Our warehouse robot charges through two copper pads on its roof. Please design the piece that carries them and insulates them from each other and from the bare aluminium lid.

Datum: centre of the lifting pin, on the lid's surface.
- Lifting pin: 24 mm diameter, straight up through the middle.
- Four M4 threaded posts, 25 mm high, at x ±75, y ±75.
- Pads: 40 x 130 x 3 mm, centred at x ±62, long side along y, each with M4 screws at y ±55.
- Under each pad a 12 mm brass post goes down through the lid at y -36.

Sprung contacts press on the pads from above; the supply is 54 V, 48 A. Space on the lid is 250 x 250 mm. The hall is dry but dusty, and the piece must be flame-retardant. We need 500 a year, with little money for tooling.

The piece must be an insulator, stand on four posts and cover the live ends underneath. At 500 a year with little tooling money, a vacuum-formed shell of 3 mm ABS V0 suits; I reckon with 2.7 mm after the draw.

The shell is 236 mm square at the rim and 27 mm high. Its sides slope 40° from the vertical, so it leaves the tool easily and still has a flat top about 183 mm wide for pads and screws. On the 25 mm posts the rim hangs 0.7 mm above the lid, so the posts carry the load and not the thin edge.

The pads lie 84 mm apart. On top, the nearest metal joined to the lid is the head of a mounting screw, about 6 mm from a pad's end. A 72 mm hole leaves 24 mm all round the lifting pin. The brass posts pass through 12.5 mm holes. All openings are drilled or routed after forming, from the top face.

CAD program (CadQuery, mm):

```python
"""Docking plate. Insulates the two charge pads from each other and from the lid.

The origin lies on the lifting pin's axis in the plane of the rim, 0.7 above the lid's surface; z points up.
"""

import math
import cadquery as cq

DOCK_W, DOCK_H, DOCK_HOLE_D, DOCK_SCREWS = 236, 27, 72, 150
DOCK_T = 2.7
PAD_X = 62
PAD_SCREWS = 110
CHARGE_POST_Y = -36
CHARGE_POST_D = 12
CLEARANCE = {3: 3.4, 4: 4.5, 5: 5.5, 6: 6.6, 8: 9, 16: 17}


def drafted_form(size, corner_r, height, draft, inset, below):
    """The solid shape of a plain cover, by its size at the rim."""
    grow = 2 * (below * math.tan(math.radians(draft)) - inset / math.cos(math.radians(draft)))
    outline = cq.Sketch().rect(size[0] + grow, size[1] + grow).vertices().fillet(corner_r + grow / 2)
    return (
        cq.Workplane("XY", origin=(0, 0, -below))
        .placeSketch(outline)
        .extrude(height + below - inset, taper=draft)
        .faces(">Z")
        .edges()
        .fillet(8 - inset)
    )


def dock_form(inset=0, below=0):
    return drafted_form((DOCK_W, DOCK_W), 32, DOCK_H, 40, inset, below)


CHARGE_POSTS = [(-PAD_X, CHARGE_POST_Y), (PAD_X, CHARGE_POST_Y)]

plate = dock_form().cut(dock_form(DOCK_T, 1))

plate = (
    plate.faces(">Z").workplane()
    .hole(DOCK_HOLE_D)
    .faces(">Z").workplane()
    .pushPoints(CHARGE_POSTS)
    .hole(CHARGE_POST_D + 0.5)
    .faces(">Z").workplane()
    .rarray(DOCK_SCREWS, DOCK_SCREWS, 2, 2)
    .hole(CLEARANCE[4])
    .faces(">Z").workplane()
    .rarray(2 * PAD_X, PAD_SCREWS, 2, 2)
    .hole(CLEARANCE[4])
)

result = plate
```
